- Upright guide for a sprung wheel carriage in an indoor robot; two posts, 84 mm apart, guide each carriage.
- It stands between two 6 mm plates whose facing sides are 159 mm apart, and also ties them together.
- Plate holes: 9.0 mm for the front post, 9.3 mm for the rear one. The same post must suit both, so that the rear one can settle to the carriage before it is tightened.
- An M6 x 12 flanged screw comes through each plate from outside.
- A linear ball bearing for a 12 mm shaft runs on it, 9 mm up and 9 mm down from its rest position.
- Load: a bending moment of up to 6.6 N m from the bearing.
- Dry indoor air, some floor dust.
- 800 a year.

The balls run straight on the post, so it has to be hard, round and true to size. I buy ground 12 mm linear shaft in hardened steel and turn only the ends.

Each end gets a spigot 8.97 mm across and 3 mm long. In the 9.0 mm hole it locates the post within 0.03 mm; in the 9.3 mm hole it can shift until its screw is tightened. The spigot fills only half the plate's thickness, so the screw pulls the plate against the post's shoulder. The shoulders are 159 mm apart and the whole post is 165 mm long.

The M6 threads are cut 16 mm deep in the shaft's soft core. A 12 mm screw through the plate engages about 9 mm of them.

Where the thread hollows the shaft, its section modulus is still 159 mm³, so 6.6 N m gives about 42 MPa. That is little for this steel; the bearing sets the diameter, not strength.

The model, in FreeCAD:

```python
"""Guide post."""

import FreeCAD as App
import Part
from FreeCAD import Vector

PITCH = {2.5: 0.45, 3: 0.5, 4: 0.7, 5: 0.8, 6: 1}
CHASSIS_Z = 25
CHASSIS_T = 6
FLOOR_Z = CHASSIS_Z + CHASSIS_T
DECK_Z = 190
STANDOFF_L = DECK_Z - FLOOR_Z
END_THREAD = 16
GUIDE_D = 12
SPIGOT = (8.97, 3)


def boss(d, start, end):
    """A round boss about z, between two heights."""
    return Part.makeCylinder(d / 2, end - start, Vector(0, 0, start))


def chamfered_boss(d, start, end, size):
    """A round boss with both end edges chamfered."""
    shape = boss(d, start, end)
    rims = [e for e in shape.Edges if isinstance(e.Curve, Part.Circle)]
    return shape.makeChamfer(size, rims)


def tapped_bar(d, length, thread, depth, spigot):
    """A round bar with a tapped hole in each end; spigot is the (diameter, length) to which both ends are turned down."""
    end, step = spigot
    part = chamfered_boss(end, 0, length, 0.5)
    part = part.fuse(chamfered_boss(d, step, length - step, 0.3)).removeSplitter()
    part = part.cut(boss(thread, 0, depth))
    part = part.cut(boss(thread, length - depth, length))
    core = thread - PITCH[thread]
    part = part.cut(boss(core, 0, depth + 3))
    part = part.cut(boss(core, length - depth - 3, length))
    return part.removeSplitter()


def make_guide_post():
    return tapped_bar(GUIDE_D, STANDOFF_L + 2 * SPIGOT[1], 6, END_THREAD, SPIGOT)


result = make_guide_post()
Part.show(result)
```
